To tell a linear stage where zero is, this part moves with the table and interrupts a light beam. It mounts on the table's flat right side, 17 mm from the screw's axis, where two M2 threads lie 4 and 10 mm ahead of the table's rear face and 2.5 mm below the axis. A nut flange, 31 mm wide, stands 4 mm out from the rear face. At the end of the stroke the sensor's front is 9 mm behind that face and its beam 12 mm behind; an overrun brings the sensor 1.5 mm closer, with a wall 13.8 mm behind the table. The sensor's slot is level with the axis, 4.8 mm high, and open from 12.8 to 19 mm out. Users' fingers may catch the part, and it must stay straight. 2,000 a year.

The slot lies flat while the mounting face stands upright, so the part is one 1 mm sheet with a single 90° bend of 1.5 mm inside radius. It is laser cut from C45, bent while soft, then hardened and tempered to a spring so that a finger doesn't leave it bent.

The upright wall lies on the table's side, with two 2.2 mm holes for the screws. It ends 6.8 mm behind the table's rear face, 0.7 mm short of the sensor even in an overrun.

From its top edge the blade turns inward, level with the screw. It covers 13 to 17 mm from the axis and starts 4.4 mm back, 0.4 mm behind the nut's flange. Only this flat part enters the slot, with 1.9 mm free above and below for the play of the screws and errors of the bend. It ends at 13.2 mm: 1.2 mm past the beam at the end of the stroke, and 0.6 mm from the wall in an overrun. Cut-outs beside the bend keep it from tearing.

CAD program (FreeCAD, mm):

```python
"""Flag. It lies on the carriage's side at x = 0; its blade is bent inward behind the nut's flange, at the height of the screw."""

import FreeCAD as App
import Part
from FreeCAD import Vector

TABLE_W = 34
FLAG_T, FLAG_R, FLAG_HOLE = 1, 1.5, 2.2
FLAG_FRONT, FLAG_REAR = -13, 6.8
FLAG_LOW, FLAG_TOP = -5.5, 0.4
FLAG_SCREW_YS = (-10, -4)
FLAG_SCREW_Z = -2.5
BLADE_Y, BLADE_END, BLADE_X, BEND_RELIEF = 4.4, 13.2, 13, 1  # only this flat blade enters the sensor's slot, 1.9 from each jaw
FLAG_BEND_Z = -FLAG_T / 2 - FLAG_R  # where the bend begins
BLADE_REACH = TABLE_W / 2 - BLADE_X
FLAG_WALL = [(BLADE_Y, FLAG_BEND_Z), (BLADE_Y - BEND_RELIEF, FLAG_BEND_Z), (BLADE_Y - BEND_RELIEF, FLAG_TOP), (FLAG_FRONT, FLAG_TOP),
             (FLAG_FRONT, FLAG_LOW), (FLAG_REAR, FLAG_LOW), (FLAG_REAR, FLAG_BEND_Z)]
FLAG_BLADE = [(-FLAG_R, FLAG_REAR), (-FLAG_R, FLAG_REAR + BEND_RELIEF), (0, FLAG_REAR + BEND_RELIEF), (0, BLADE_END),
              (-BLADE_REACH, BLADE_END), (-BLADE_REACH, BLADE_Y), (-FLAG_R, BLADE_Y)]


def polygon_face(points):
    return Part.Face(Part.makePolygon(points + points[:1]))


wall = polygon_face([Vector(0, y, z) for y, z in FLAG_WALL]).extrude(Vector(FLAG_T, 0, 0))
for y in FLAG_SCREW_YS:
    wall = wall.cut(Part.makeCylinder(FLAG_HOLE / 2, FLAG_T, Vector(0, y, FLAG_SCREW_Z), Vector(1, 0, 0)))

bend_start = polygon_face([Vector(0, BLADE_Y, FLAG_BEND_Z), Vector(FLAG_T, BLADE_Y, FLAG_BEND_Z),
                           Vector(FLAG_T, FLAG_REAR, FLAG_BEND_Z), Vector(0, FLAG_REAR, FLAG_BEND_Z)])
bend = bend_start.revolve(Vector(-FLAG_R, 0, FLAG_BEND_Z), Vector(0, -1, 0), 90)

blade = polygon_face([Vector(x, y, -FLAG_T / 2) for x, y in FLAG_BLADE]).extrude(Vector(0, 0, FLAG_T))

result = wall.fuse(bend).fuse(blade).removeSplitter()
Part.show(result)
```
